Job: close the back of a welding robot's elbow housing, behind a motor and its plugs.

The opening spans two flat faces that meet in an inward corner. Measure u up the lower face from its bottom edge, y to the robot's left, mm.
- Lower face: flat from u 10.4 to the corner at u 164
- Upper face: turns outward by 83° at the corner, 59 long; another part closes the housing above it
- Corner radius in the casting: 12
- Both faces run from y −72 to 92; the opening takes y −58 to 78 and begins at u 16
- M5 threads in the lower face only, at u 35 and 135, y −65 and 85
- Spatter and dust outside; no load
- Removed whenever the motor is serviced
- 600 a year; it rides on the arm, so keep it light

One sheet can close both faces if it is bent once at the corner. I cut it by laser from 2 mm 5052 aluminium, which bends without cracking at this radius and weighs little.

The sheet is 164 wide, the full width of the faces, so it laps the rims by 14 mm on each side. It starts at u 12, just past the rounded bottom edge. There the lap is only about 4 mm, and the seal relies on the gasket bead.

The bend is 83°, with 12 mm inside radius and so 14 outside. Being larger than the casting's 12, it clears the corner, and both flats can seat. The lip is 59 long and ends with the upper face.

Four 5.5 mm holes in the lower part hold everything. The lip has no screws of its own; its stiffness and the gasket keep it against the upper face.

CAD program (CadQuery, mm):

```python
"""Back cover."""

import math
import cadquery as cq


def polar(r, angle, centre=(0, 0)):
    return centre[0] + r * math.cos(math.radians(angle)), centre[1] + r * math.sin(math.radians(angle))


CLEAR_M5 = 5.5
NECK_Y = (-72, 92)
BACK_SCREWS = [(x, y) for x in (35, 135) for y in (-65, 85)]
SHEET = 2
BACK_START, BACK_CORNER, BACK_BEND, BACK_R, BACK_LIP = 12, 164, 83, 12, 59

outer_r = BACK_R + SHEET
lip = polar(BACK_LIP, BACK_BEND, (BACK_CORNER, 0))
bend = (BACK_CORNER - outer_r * math.tan(math.radians(BACK_BEND / 2)), outer_r)

cover = (
    cq.Workplane("XZ", origin=(0, NECK_Y[1], 0))
    .moveTo(BACK_START, 0)
    .lineTo(bend[0], 0)
    .threePointArc(polar(outer_r, BACK_BEND / 2 - 90, bend), polar(outer_r, BACK_BEND - 90, bend))
    .lineTo(*lip)
    .lineTo(*polar(SHEET, BACK_BEND + 90, lip))
    .lineTo(*polar(BACK_R, BACK_BEND - 90, bend))
    .threePointArc(polar(BACK_R, BACK_BEND / 2 - 90, bend), (bend[0], SHEET))
    .lineTo(BACK_START, SHEET)
    .close()
    .extrude(NECK_Y[1] - NECK_Y[0])
)
screws = cq.Workplane("XY").pushPoints(BACK_SCREWS).circle(CLEAR_M5 / 2).extrude(SHEET)

result = cover.cut(screws)
```
